The yoke stand of a motion seat rests on two long side rails. Near the front, the right-hand rail must hang on the end of a crossbar; design the link between them.

Datum: the underside of the crossbar. The bar is a tube 20 mm wide and 40 high, and its end stops 3 mm short of the rail's inner face. The rail is 15 mm wide and 30 high, with its axis at height 55, so it sits higher than the bar. It is held by one M8 bolt through its sides, in line with the bar's centre. Nothing may stand above the rail's top, at height 70.

Pushing hard on the yoke puts up to 350 N down on the bolt, and 150 N forward. The rail must come off for transport, but the link may stay on the bar. 400 a year, indoor use.

The link has to fill a 3 mm gap, reach 30 mm above the bar and not fold over sideways. Steel angle does all three, so I use S235 angle of 25 × 25 × 3 mm, sawn to 70 mm, drilled, welded to the bar and powder-coated.

One leg covers the end of the bar and fills the gap to the rail. The other lies on the bar's front face, which gives welds in two planes over the lower 40 mm.

The bolt hole is 8.5 mm, at height 55 and 13 mm from the angle's corner. That is the 3 mm leg plus half the bar's width, so the bolt is in line with the bar.

The 350 N acts in the middle of the rail, 9 mm from the middle of the leg, which makes 3.2 N m. A flat strip of 25 × 3 would see 84 MPa from that. The second leg stiffens it further.

CAD program (OpenSCAD, mm):

```openscad
// Right hanger, drawn lying down: x is the height above the crossbar's underside, y runs inward from the rail's inner face,
// and z rearward from the angle's front face.

$fn = 96;
eps = 0.5;

// Stock as it is sawn: w across, h high.
TUBE_60_30_H = 30;
TUBE_20_40_W = 20;
TUBE_20_40_H = 40;
ANGLE_25_W = 25;
ANGLE_25_H = 25;
ANGLE_25_WALL = 3;
M8_FREE = 8.5;

HANGER_L = TUBE_20_40_H + TUBE_60_30_H;
HANGER_HOLE = TUBE_20_40_W / 2 + ANGLE_25_WALL;

module angle_section(w, h, wall) {
    polygon([[0, 0], [w, 0], [w, wall], [wall, wall], [wall, h], [0, h]]);
}

// A drilled hole, along y.
module bore(at, d, depth) {
    translate(at)
        rotate([-90, 0, 0])
            translate([0, 0, -eps])
                cylinder(d = d, h = depth + 2 * eps);
}

difference() {
    // A sawn length along x from 0.
    rotate([90, 0, 90])
        linear_extrude(HANGER_L)
            angle_section(ANGLE_25_W, ANGLE_25_H, ANGLE_25_WALL);

    bore([HANGER_L - TUBE_60_30_H / 2, 0, HANGER_HOLE], M8_FREE, ANGLE_25_WALL);
}
```
